Duct brushes with an M12 x 1.75 fixing must be joined to a robot's plain 12 mm spindle, which turns at 800 rpm both ways with up to 3 Nm; 60 joints are needed a year. From the front bearing's face on the spindle, a lip seal for 15 mm runs between 2 and 7 mm, its housing ends at 8.5 mm, and the spindle ends at 26 mm with a 4 mm cross hole at 19 mm. The brush's hub has an 18 mm bore from 58 to 77 mm, with a 4.2 mm cross hole at 65 mm, then a 5 mm web with a 12.2 mm hole; a clamp disc and an M12 end piece follow, seated at 118.5 mm and locked by an M4 set screw at 135.5 mm. The joint gets wet and dusty, and it hangs at the end of a long arm.

Torque comes both ways, so no thread may carry it. A 4 mm pin through spindle and adapter takes it in: 3 Nm / 12 mm = 250 N at each end. A cross screw through the 17.9 mm shank passes it to the hub.

Stainless 303 turns freely and does not rust. For a seal it is soft, some 200 HB where 45 HRC (about 430 HB) is asked, so dust under the lip will wear a groove. The 15 mm surface is checked whenever the seal is changed, and an adapter whose groove a fingernail can feel is replaced. Hexagon bar of 22 mm suits it, as the flats for a spanner are then already there.

The rear is 15 mm across, runs in the seal and starts 0.2 mm clear of the bearing. Its 12.02 mm socket is 27 mm deep for the 26 mm of spindle. The spindle goes in with a film of non-setting sealant, or water could creep from the pin's hole through the 0.02 mm of play and reach the bearing behind the seal.

The shank's shoulder at 77 mm stops the hub's web. The 12 mm stud runs on to 143 mm and is threaded over its last 32 mm. A groove, 9.5 mm across and 5 mm wide, takes the set screw's tip, so the end piece cannot run off.

Drillings of 11.5 mm from behind and 6 mm from the tip save mass and leave 17 mm solid between them.

CAD program (OpenSCAD, mm):

```openscad
// Brush adapter. z runs toward the brush, and the front bearing's face is at z = 143.

$fn = 96;
eps = 0.01;

LEAD = 0.5;  // lead-in of bores, spigots and shaft ends
SEAT_LEAD = 0.3;  // lead-in of milled seats
AXLE_D = 12;
SEAL_LAND = 15;
BEARING_W = 6;
SPINDLE_BEARINGS = [115, 137];
SPINDLE_FLOAT = 0.2;
TIP_HOLLOW = [6, 56];  // spindle and brush stud are drilled out to keep the end of the arm light
HEX_AF = 22;
HEX_Z = [152.5, 172];
SHANK_D = 18;
PIN_D = 4;
PIN_Z = 162;
HUB_Z = [220, 262];
CROSS_SCREW = [-20, 208];
CROSS_HOLE = 4.2;  // a close fit: the screw goes right through and its lock nut pinches the neck on the shank
DISC_FACE = 261.5;
STUD_THREAD = [254, 286];  // the brush connection, M12 x 1.75
NOSE_BALL_FLAT = 17;
// a set screw stands in a groove of the stud, so the end piece cannot run off
BALL_LOCK = [-120, DISC_FACE + NOSE_BALL_FLAT];
BALL_GROOVE = [9.5, 5];

SPINDLE_SHOULDER = SPINDLE_BEARINGS[1] + BEARING_W;
HEX_R = HEX_AF / 2 / cos(30);
ADAPTER_END = SPINDLE_SHOULDER + SPINDLE_FLOAT;
BRUSH_ADAPTER = [
    [SEAL_LAND / 2 - LEAD, ADAPTER_END],
    [SEAL_LAND / 2, ADAPTER_END + 1.5],
    [SEAL_LAND / 2, HEX_Z[0]],
    [HEX_AF / 2 - 0.5, HEX_Z[0]],
    [HEX_R + 0.3, HEX_Z[0] + 1.5],
    [HEX_R + 0.3, HEX_Z[1] - 1.5],
    [HEX_AF / 2 - 0.5, HEX_Z[1]],
    [SHANK_D / 2 - 0.05, HEX_Z[1]],
    [SHANK_D / 2 - 0.05, HUB_Z[0] - LEAD],
    [SHANK_D / 2 - LEAD, HUB_Z[0]],
    [12 / 2, HUB_Z[0]],
    [12 / 2, STUD_THREAD[1] - 1.25],
    [12 / 2 - 1.25, STUD_THREAD[1]]
];
ADAPTER_SOCKET = [AXLE_D + 0.02, 27];
ADAPTER_HOLLOW = [11.5, 70];


// A bore below z = 0, open at the top.
module bore(d, depth) {
    translate([0, 0, -depth])
        cylinder(d = d, h = depth + eps);
}

// A bore below z = 0 with its lead-in.
module seat_hole(d, depth) {
    bore(d, depth);
    translate([0, 0, -SEAT_LEAD])
        cylinder(r1 = d / 2, r2 = d / 2 + SEAT_LEAD + eps, h = SEAT_LEAD + eps);
}

// A hole right through a round piece, square to its axis.
module cross_hole(angle, z, d) {
    translate([0, 0, z])
        rotate([0, 90, angle])
            cylinder(d = d, h = HEX_AF + 2 * eps, center = true);
}

// A plain ring, centred on z = 0.
module ring(inside, outside, width) {
    rotate_extrude()
        translate([inside / 2, -width / 2])
            square([(outside - inside) / 2, width]);
}

// The solid between an outline running up z and the axis.
module round_body(outside) {
    rotate_extrude()
        polygon(concat(
            [[0, outside[0][1]]],
            outside,
            [[0, outside[len(outside) - 1][1]]]
        ));
}

module hexagon(across) {
    circle(r = across / 2 / cos(30), $fn = 6);
}


difference() {
    intersection() {
        round_body(BRUSH_ADAPTER);
        linear_extrude(STUD_THREAD[1] + 1)
            hexagon(HEX_AF);
    }

    translate([0, 0, BALL_LOCK[1]])
        ring(BALL_GROOVE[0], SHANK_D, BALL_GROOVE[1]);

    translate([0, 0, ADAPTER_END])
        rotate([180, 0, 0]) {
            seat_hole(ADAPTER_SOCKET[0], ADAPTER_SOCKET[1]);
            bore(ADAPTER_HOLLOW[0], ADAPTER_HOLLOW[1]);
        }

    translate([0, 0, STUD_THREAD[1]])
        bore(TIP_HOLLOW[0], TIP_HOLLOW[1]);

    cross_hole(90, PIN_Z, PIN_D);
    cross_hole(CROSS_SCREW[0], CROSS_SCREW[1], CROSS_HOLE);
}
```
